A waiter robot steers by a magnetic sensor that reads a strip on the floor, and this bracket hangs the sensor under the robot's steel floor plate without disturbing the strip's field. The plate's underside is 100 mm above the floor and takes two M4 screws, 25 mm to each side of centre and 65 mm ahead of the axle line. The sensor weighs 220 g and is 200 mm wide; its flat rear face stands 82 mm ahead of the axle line, with 5.2 mm holes 50 and 70 mm to each side of centre, 45 mm above its sensing edge. That edge normally runs 37 mm above the floor, and must adjust over at least 8 mm, mostly downward; the bracket sees jolts and mop water, and 150 are needed a year.

The field rules out steel, so this is 2 mm aluminium sheet, laser cut and bent once into an angle. A 220 g sensor asks for no more than that.

The upright leg lies flat against the sensor's rear face. The other leg runs 26 mm rearward under the plate, with two 4.5 mm holes for its screws. I use the sensor's inner pair of holes, 50 mm each side of centre, which keeps the bracket to 124 mm wide.

Height is set by two upright slots, 5.5 mm wide with 10 mm of travel. The sensor's holes are normally 82 mm above the floor, and the slots let them sit anywhere from 74 to 84. The sensing edge can therefore run from 29 to 39 mm. The leg ends at 66 mm, which leaves 5 mm of metal under the slots.

The model, in FreeCAD:

```python
"""Track bracket. Aluminium, so as not to bend the strip's field. Its slots set the sensor's height."""

import math

import FreeCAD as App
import Part
from FreeCAD import Vector

SIDES = (1, -1)  # the robot's own left (+x), then its right


def pair(x, y=0):
    return [(side * x, y) for side in SIDES]


CLEAR = {3: 3.4, 4: 4.5, 5: 5.5, 6: 6.6, 8: 9}
BASE_Z = 100
SHEET = 2  # brackets
TRACK_HOLE_Z = 45
TRACK_HOLE_XS = (50, 70)
TRACK_Y = -82
TRACK_Z = 37
TRACK_BRACKET_W, TRACK_FLANGE, TRACK_SCREWS = 124, 26, pair(25, TRACK_Y + 17)


def strip(path, t, x):
    """The section, at x, of a sheet t thick whose middle follows path: up, then along +y.
    The bend has one thickness of radius inside."""
    (y, bottom), (_, z), (end, _) = path
    cy, cz = y + 1.5 * t, z - 1.5 * t  # centre of the bend
    s = math.sqrt(0.5)

    def bend(r):
        return [Vector(x, cy - r, cz), Vector(x, cy - r * s, cz + r * s), Vector(x, cy, cz + r)]

    outer, inner = bend(2 * t), bend(t)
    foot_out, foot_in = Vector(x, y - t / 2, bottom), Vector(x, y + t / 2, bottom)
    end_out, end_in = Vector(x, end, z + t / 2), Vector(x, end, z - t / 2)
    return Part.Face(Part.Wire([
        Part.LineSegment(foot_out, outer[0]).toShape(),
        Part.Arc(*outer).toShape(),
        Part.LineSegment(outer[2], end_out).toShape(),
        Part.LineSegment(end_out, end_in).toShape(),
        Part.LineSegment(end_in, inner[2]).toShape(),
        Part.Arc(inner[2], inner[1], inner[0]).toShape(),
        Part.LineSegment(inner[0], foot_in).toShape(),
        Part.LineSegment(foot_in, foot_out).toShape(),
    ]))


def slot(x, y, z, length, d, depth, over=1):
    """An upright slot around (x, z), length between its centres, cut along +y from a little before y."""
    r, low, high = d / 2, z - length / 2, z + length / 2
    y -= over
    a, b = Vector(x + r, y, low), Vector(x + r, y, high)
    c, e = Vector(x - r, y, high), Vector(x - r, y, low)
    wire = Part.Wire([
        Part.LineSegment(a, b).toShape(),
        Part.Arc(b, Vector(x, y, high + r), c).toShape(),
        Part.LineSegment(c, e).toShape(),
        Part.Arc(e, Vector(x, y, low - r), a).toShape(),
    ])
    return Part.Face(wire).extrude(Vector(0, depth + 2 * over, 0))


def bore(piece, points, z, d, depth, over=1):
    """Holes in the piece, down from z at each point, from a little over it."""
    return piece.cut([
        Part.makeCylinder(d / 2, depth + 2 * over, Vector(x, y, z + over), Vector(0, 0, -1))
        for x, y in points
    ])


y, z, bolts = TRACK_Y + SHEET / 2, BASE_Z - SHEET / 2, TRACK_Z + TRACK_HOLE_Z
section = strip([(y, bolts - 16), (y, z), (TRACK_Y + TRACK_FLANGE, z)], SHEET, -TRACK_BRACKET_W / 2)
bracket = section.extrude(Vector(TRACK_BRACKET_W, 0, 0))
bracket = bracket.cut([
    slot(hole_x, TRACK_Y, hole_z, 10, CLEAR[5], SHEET)
    for hole_x, hole_z in pair(TRACK_HOLE_XS[0], bolts - 3)
])
bracket = bore(bracket, TRACK_SCREWS, BASE_Z, CLEAR[4], SHEET)

result = bracket
Part.show(result)
```
